Seven cables and air hoses, 6 to 10.5 mm thick, pass through the middle of a robot's greased forearm-roll drive. This part keeps them dry. From the drive's output face, its seat reaches 17 mm forward into the link that turns with the forearm: Ø40, ending at a Ø35 shoulder. Behind the face it passes a Ø41 bore, then a hollow shaft with a Ø43 bore that spins at up to 1253 rpm and ends at 125 mm. A fixed rubber lip seal for a 40 mm shaft lies from 126 to 133 mm behind the face and is pushed over from that end. The forearm turns 200° each way at 231°/s. Per year: 300.

The part is both a cable duct and a running surface for a seal. I turn it from 304 stainless tube and grind the outside, since a lip needs a smooth track that won't rust.

It is 157 mm long, from the seat's shoulder to 140 mm behind the face, 7 mm past the seal. A 2.5 mm wall leaves a Ø35 bore, flush with the shoulder. The seven lines fill 440 / 35² = 36 % of it, so they can twist.

The outside is Ø39.94, which leaves 0.06 mm in the seat for retaining compound and 1.5 mm all round to the spinning shaft. The free end has a 20° cone, 1.6 mm wide, that opens the lip without cutting it. Both inner edges are chamfered for the cables' sake.

The part in CadQuery (millimetres):

```python
"""J4 sleeve."""

import math
import cadquery as cq

LEAD_IN = 0.5
LIP_SLOPE = 20
D, WALL, START, END, LEAD = 40, 2.5, 17, -140, 1.6
GLUE_GAP = 0.06  # on the diameter, off the sleeve


def cone_length(width, slope):
    return width / math.tan(math.radians(slope))


def sleeve():
    """Carries the harness through a hollow reducer; the lip seal runs on it."""
    r, inside, edge = (D - GLUE_GAP) / 2, D / 2 - WALL, (WALL - LEAD) / 2
    return (
        cq.Workplane("XZ")
        .polyline([
            (inside + edge, END),
            (r - LEAD, END),
            (r, END + cone_length(LEAD, LIP_SLOPE)),
            (r, START - LEAD_IN),
            (r - LEAD_IN, START),
            (inside + edge, START),
            (inside, START - edge),
            (inside, END + edge),
        ])
        .close()
        .revolve(360, (0, 0), (0, 1))
    )


result = sleeve()
```
